Heights here are from the deck that this housing stands on, angles from the right, front at 270°. It covers a launcher's throwing unit, which reaches 75 mm from the axis at height 39 and, with its barrel, 82 mm in front at height 32, and shoots 40 mm balls out of the front at height 55, and it carries hopper and feeder, 110 N with someone leaning; the deck is 93.5 mm in radius, with centring arcs 2 mm high out to 92 mm, and ST2.9 screws rise 9 mm through it at radius 87, at 90°, 210° and 330°. At height 94 stands a funnel with a foot of 75.3 mm radius, 3.3 mm screw holes at radius 68.5 at 20°, 160°, 200° and 340° and 3.2 mm holes at 35° and 215°, and chute and feeder pass through within 63 mm; a receiver on a 7.6 mm wide holder looks out in front up to height 12.6, two 1.4 mm wires come down at 130°, and 20,000 are made yearly.

A housing in plain view, wide below and narrow above, leaves a mould upward in one pull, so it is injection moulded in ABS. One shallow arc of 413 mm radius runs from 95 mm radius at the foot to 75.3 mm at the top. The wall, 2.1 mm thick, leans enough to need no extra draft.

Only the 46 mm outlet needs a slide. The receiver's notch is open at the foot, and its sides lean 3° so that the mould's halves can close on them.

The top is a 2 mm ring with a 129 mm bore, which lets chute and feeder through. Under it hang four screw bosses, and two pegs on it place the funnel. Pegs and screws follow the funnel's holes, which repeat after half a turn, so the funnel also goes on turned by 180°; its bosses for the feeder then lie 10° off, and the feeder can't be screwed on over the chute. This housing alone can't cure that: a peg at 225° would stand 12 mm beside the funnel's hole at 215° and hold the funnel 3 mm up. The cure is to move peg and hole together to 225°, and the lead engineer is asked to decide on it before the moulds are made. Until then only the outlet shows the assembler the right way round: the two neighbouring feeder bosses with the widest gap between them, 110°, belong on its side. Three bosses with gussets stand on the deck over the rising screws. Two ribs, 3.6 mm apart, keep the wires from straying sideways along the wall; they don't grip them, and the gap is open inward.

The model, in build123d:

```python
"""Shell. Z = 0 lies 128 mm under the deck on which it stands; the outlet faces -Y."""

from functools import cache
from math import cos, radians, sin, tan
from build123d import *

WALL = 2
DRAFT, FINE_DRAFT = 1, 0.6  # on the upper bosses and the outlet; on the lower bosses, core pins and ribs
SHUT_OFF = 3  # the lean of edges along which the mould's cavity shuts on its core
CORNER_R, ROOT_R = WALL / 2, WALL / 4  # in the inside corners between walls; at the roots of ribs and bosses
PILOT = 2.3
BOSS = 6.2
PILOT_DEPTH = 9
BOWL_SCREW_AT = 87
DECK_TOP = 128
EYE_NOTCH = 8.9
EYE_NOTCH_TOP = 141.5
SHELL_R, SHELL_ARC = 95, 413
WAIST_R, WAIST_Z, SEAM = 75.3, 222, 0.4
OUTLET_D, OUTLET_Z = 46, 183
WAIST_BORE, WAIST_SCREW_AT = 64.5, 68.5  # radii
WAIST_SCREW_ANGLES, WAIST_PEG_ANGLES, PEG = (20, 160, 200, 340), (35, 215), 3  # as the funnel's holes, which also fit turned by 180 degrees
WIRE_RIB_ANGLE, WIRE_RIB_Z, WIRE_RIB_GAP = 130, 196, 3.6
MOUTH_Y = -81
BASE = (Align.CENTER, Align.CENTER, Align.MIN)


def polar(radius, *angles):
    return [(radius * cos(radians(a)), radius * sin(radians(a))) for a in angles]


WAIST_SCREWS = polar(WAIST_SCREW_AT, *WAIST_SCREW_ANGLES)


def pin(d, root, tip, draft=DRAFT, mode=Mode.ADD):
    """A round boss, or a cored hole, along Z: d across at its tip and wider toward its root."""
    height = abs(tip - root)
    with Locations(Location((0, 0, root), (0 if tip > root else 180, 0, 0))):
        if draft:
            Cone(d / 2 + height * tan(radians(draft)), d / 2, height, align=BASE, mode=mode)
        else:
            Cylinder(d / 2, height, align=BASE, mode=mode)


def pilot(d, mouth, end, mode=Mode.SUBTRACT):
    """A deep cored hole, d across at its mouth."""
    pin(d - 2 * abs(end - mouth) * tan(radians(FINE_DRAFT)), mouth, end, FINE_DRAFT, mode)


def prism(outline, root, tip, draft=DRAFT, mode=Mode.ADD, tip_r=0):
    """An outline drawn along Z: true to size at its root and narrower toward its tip, whose edges may be rounded."""
    face = outline.face().moved(Pos(0, 0, root))
    face = face if (tip - root) * face.normal_at().Z > 0 else -face
    solid = Solid.extrude_taper(face, (0, 0, tip - root), draft) if draft else Solid.extrude(face, (0, 0, tip - root))
    if tip_r:
        solid = solid.fillet(tip_r, level(solid.edges(), tip))
    add(solid, mode=mode)


def level(edges, z):
    """Those of the edges that lie at a height."""
    return edges.filter_by_position(Axis.Z, z - 0.01, z + 0.01)


def corners(shape, room=False):
    """The sharp inside corners of a piece, or the edges of its room that leave such corners."""
    sides = {}
    for face in shape.faces():
        for edge in face.edges():
            sides.setdefault(edge, []).append(face.normal_at(edge @ 0.5))
    way = -1 if room else 1
    return ShapeList(edge for edge, normals in sides.items() if way * normals[-1].cross(normals[0]).dot(edge % 0.5) > 0.4)


def oblong(width, length, x=0, y=0, corner=0):
    with BuildSketch() as outline:
        with Locations((x, y)):
            RectangleRounded(width, length, corner) if corner else Rectangle(width, length)
    return outline.sketch


def turned(*points, arc=360, start=0, mode=Mode.ADD):
    """An outline of (radius, height) corners, revolved about Z. A third number rounds its corner."""
    with BuildSketch(Plane.XZ.rotated((0, 0, start))) as outline:
        Polygon(*(corner[:2] for corner in points), align=None)
        for r, z, blend in (corner for corner in points if len(corner) == 3):
            fillet(outline.vertices().sort_by_distance((r, z, 0))[0], blend)
    revolve(outline.sketch, Axis.Z, arc, mode=mode)


def shell_form(inset):
    """The shell's outer form, or what lies inset within it."""
    with BuildPart() as form:
        with BuildSketch(Plane.XZ):
            with BuildLine():
                side = RadiusArc((SHELL_R - inset, DECK_TOP), (WAIST_R - inset, WAIST_Z), SHELL_ARC)
                Polyline(side @ 1, (0, WAIST_Z), (0, DECK_TOP), side @ 0)
            make_face()
        revolve(axis=Axis.Z)
    return form.part


@cache
def shell_room():
    under = WAIST_Z - WALL
    with BuildPart() as room:
        add(shell_form(WALL + 0.1))
        turned((WAIST_BORE, under), (SHELL_R, under), (SHELL_R, WAIST_Z), (WAIST_BORE, WAIST_Z), mode=Mode.SUBTRACT)
        fillet(level(corners(room, room=True), under), CORNER_R)
        with PolarLocations(BOWL_SCREW_AT, 3, 90):
            pin(BOSS - 0.4, DECK_TOP + 36, DECK_TOP, FINE_DRAFT, Mode.SUBTRACT)
            prism(oblong(8, 1.8, 5), DECK_TOP + 14, DECK_TOP, FINE_DRAFT, Mode.SUBTRACT)
            pilot(PILOT, DECK_TOP, DECK_TOP + 16, Mode.ADD)
        with Locations(*WAIST_SCREWS):
            pin(BOSS, under + 1, WAIST_Z - PILOT_DEPTH, mode=Mode.SUBTRACT)
        fillet(level(corners(room, room=True), under), ROOT_R)
        with Locations(Rot(0, 0, WIRE_RIB_ANGLE)):  # the feeder's lead lies between these ribs
            for way in (-1, 1):
                prism(oblong(14, 1.6, WAIST_BORE + 9, way * (WIRE_RIB_GAP + 1.6) / 2), under + 1, WIRE_RIB_Z, FINE_DRAFT, Mode.SUBTRACT)
        prism(oblong(EYE_NOTCH, 16, 0, -SHELL_R + 1), DECK_TOP, EYE_NOTCH_TOP, SHUT_OFF)
    return room.part


@cache
def make_shell():
    with BuildPart() as shell:
        add(shell_form(0))
        chamfer(shell.edges().filter_by(GeomType.CIRCLE).sort_by(Axis.Z)[-1], SEAM)
        add(shell_room(), mode=Mode.SUBTRACT)
        with Locations(Location((0, MOUTH_Y, OUTLET_Z), (90, 0, 0))):
            pin(OUTLET_D - 0.5, 15, -15, mode=Mode.SUBTRACT)
        with Locations(*WAIST_SCREWS):
            pilot(PILOT, WAIST_Z, WAIST_Z - PILOT_DEPTH)
        with Locations(*polar(WAIST_SCREW_AT, *WAIST_PEG_ANGLES)):
            pin(PEG - 0.3, WAIST_Z, WAIST_Z + 3, 3)
    return shell.part


result = make_shell()
```
